Body of a single-use, self-standing culture tube for 12 mL. Heights are from the bench.

- Rack holes: 16.3 mm; barrel at most 16 mm.
- The cap's roof stops the rim at 101 mm. Its skirt, 18.2 mm inside, reaches down to 86.5 mm.
- Cap thread: right-hand, rounded, 17.8 mm nominal, two starts, 2 mm pitch, 0.7 mm deep. Take 0.15 mm of play off the neck's diameter. Shut, it engages from 93 to 98 mm; add a spare pitch below.
- The cap's sealing lip, 14.79 mm across, ends its travel at 96 mm, squeezed 0.25 mm nominally, and only in the last quarter turn (1 mm). Its plug is 14.88 mm at the rim.
- Half-millilitre marks, 1 to 12 mL; transparent.
- Last drops gather centrally.
- 95 kPa inside; 0.5 N m closing torque; -20 to 121 °C.
- At most 4.5 g.
- 5 million a year.

Clarified medical PP stands 121 °C and lets the level show. Injection moulding on a long core gives an accurate bore and seat.

The wall is 0.8 mm; at 95 kPa the hoop stress stays below 1 MPa, even at a tick. It continues below the floor as a 5 mm skirt. The floor is a 30 degree cone with a round tip, 2.1 mm off the bench, so the central gate clears it.

The barrel tapers from 16 to 15.3 mm for release. In the neck, a 15 mm mouth passes the lip, then a 7 degree seat narrows to 14.54 mm at 96 mm height. That slope confines the squeeze to the last millimetre.

The thread band runs from 91 to 98 mm and is drawn plain at 17.8 mm, with the thread called up on it.

Ticks follow the inside volume. They are 0.08 mm deep, less than the 0.12 mm the barrel shrinks, so it slides out of a seamless cavity.

CAD program (CadQuery, mm):

```python
"""Tube."""

import math
import cadquery as cq


def tan(degrees):
    return math.tan(math.radians(degrees))


TUBE_L = 101  # nominally 100
TUBE_D = 16
BASE_D = 15.3
WALL = 0.8
SKIRT_H = 5
SKIRT_EDGE = 0.7
FLOOR = 1.1
FLOOR_SLOPE = 30
TIP_R = 7
CORNER_R = 0.4
EDGE_R = 0.2
DRAFT = 0.5
NECK_L = 13
RIM_R = 0.1
NECK_Z = TUBE_L - NECK_L
TAPER = (TUBE_D - BASE_D) / 2 / NECK_Z
FLOOR_Z = SKIRT_H + FLOOR / math.cos(math.radians(FLOOR_SLOPE))
FULL_ML = 12
TICK_R = 0.2
TICK_DEPTH = 0.08  # less than the barrel shrinks, so that it leaves a plain cavity
LONG_ARC = 66
SHORT_ARC = 40
THREAD_D = 17.8
THREAD_DEPTH = 0.7
THREAD_PLAY = 0.3  # on the diameter, half off the neck and half on the cap; both are drawn plain at THREAD_D
PITCH = 2
STARTS = 2
TURNS = 1.25
THREAD_SETBACK = 3
ROOT_D = THREAD_D - THREAD_PLAY / 2 - 2 * THREAD_DEPTH
LEAD = STARTS * PITCH
THREAD_TOP = TUBE_L - THREAD_SETBACK
ENGAGED_Z = THREAD_TOP - TURNS * LEAD
THREAD_END = ENGAGED_Z - PITCH  # a spare pitch, so that the rim seats before the thread runs out
MOUTH_D = 15
SEAT_DROP = 5  # from the rim to the seat's foot, where the lip's edge lies when shut
SEAT_ANGLE = 7
SEAT_D = TUBE_D - 2 * WALL + 2 * (NECK_L - SEAT_DROP) * tan(DRAFT)
SEAT_L = (MOUTH_D - SEAT_D) / 2 / tan(SEAT_ANGLE)


def barrel_r(z):
    return BASE_D / 2 + TAPER * z


def bore_r(z):
    return barrel_r(z) - WALL


def level(ml):
    """Height of that much liquid: it fills the floor's cone, then the tapered bore."""
    r = bore_r(FLOOR_Z)
    above_cone = 1000 * ml - math.pi * r**3 * tan(FLOOR_SLOPE) / 3
    return FLOOR_Z + ((r**3 + 3 * TAPER * above_cone / math.pi) ** (1 / 3) - r) / TAPER


def corners(section, *points):
    """The section's corners at these (radius, height) points."""
    return [
        min(section.Vertices(), key=lambda v: (v.Center() - cq.Vector(*point)).Length)
        for point in points
    ]


def tip_z(z, tip_r):
    """Height of the round tip of a floor face whose cone meets the wall at height z."""
    return z - bore_r(z) * tan(FLOOR_SLOPE) + tip_r / math.cos(math.radians(FLOOR_SLOPE)) - tip_r


def tip_point(z, tip_r, slope):
    """Point of that round tip where it has this slope."""
    a = math.radians(slope)
    return (tip_r * math.sin(a), tip_z(z, tip_r) + tip_r * (1 - math.cos(a)))


foot, under, sump = (BASE_D / 2 - SKIRT_EDGE, 0), (bore_r(SKIRT_H), SKIRT_H), (bore_r(FLOOR_Z), FLOOR_Z)
roots = [(ROOT_D / 2, THREAD_END - THREAD_DEPTH), (ROOT_D / 2, THREAD_TOP + THREAD_DEPTH)]
rim = [(ROOT_D / 2, TUBE_L), (MOUTH_D / 2 + (SEAT_DROP - SEAT_L) * tan(DRAFT), TUBE_L)]
seat = [(MOUTH_D / 2, TUBE_L - SEAT_DROP + SEAT_L), (SEAT_D / 2, TUBE_L - SEAT_DROP)]

# Skirt, barrel, threaded neck, mouth, seat and floor
outline = (
    cq.Workplane("XY")
    .moveTo(*tip_point(SKIRT_H, TIP_R, 0))
    .threePointArc(
        tip_point(SKIRT_H, TIP_R, FLOOR_SLOPE / 2),
        tip_point(SKIRT_H, TIP_R, FLOOR_SLOPE),
    )
    .polyline(
        [
            under, foot, (BASE_D / 2, 0), (TUBE_D / 2, NECK_Z),
            roots[0], (THREAD_D / 2, THREAD_END), (THREAD_D / 2, THREAD_TOP), roots[1],
            *rim, *seat, (bore_r(NECK_Z), NECK_Z), sump,
            tip_point(FLOOR_Z, TIP_R - FLOOR, FLOOR_SLOPE),
        ],
        includeCurrent=True,
    )
    .threePointArc(
        tip_point(FLOOR_Z, TIP_R - FLOOR, FLOOR_SLOPE / 2),
        tip_point(FLOOR_Z, TIP_R - FLOOR, 0),
    )
    .close()
)
section = cq.Face.makeFromWires(outline.val())
section = section.fillet2D(CORNER_R, corners(section, under, sump, *roots))
section = section.fillet2D(EDGE_R, corners(section, foot, (BASE_D / 2, 0)))
section = section.fillet2D(RIM_R, corners(section, *rim))
tube = (
    cq.Workplane("YZ")
    .placeSketch(cq.Sketch().face(section))
    .revolve(360, (0, 0, 0), (0, 1, 0))
)

# Ticks, from 1 mL up, centred on +X
for first, arc in ((1, LONG_ARC), (1.5, SHORT_ARC)):
    heights = [level(first + k) for k in range(int(FULL_ML - first) + 1)]
    ticks = (
        cq.Workplane("XZ")
        .pushPoints([(barrel_r(z) + TICK_R - TICK_DEPTH, z) for z in heights])
        .circle(TICK_R)
        .revolve(arc, (0, 0, 0), (0, 1, 0))
        .rotate((0, 0, 0), (0, 0, 1), -arc / 2)
    )
    tube = tube.cut(ticks)

result = tube
```
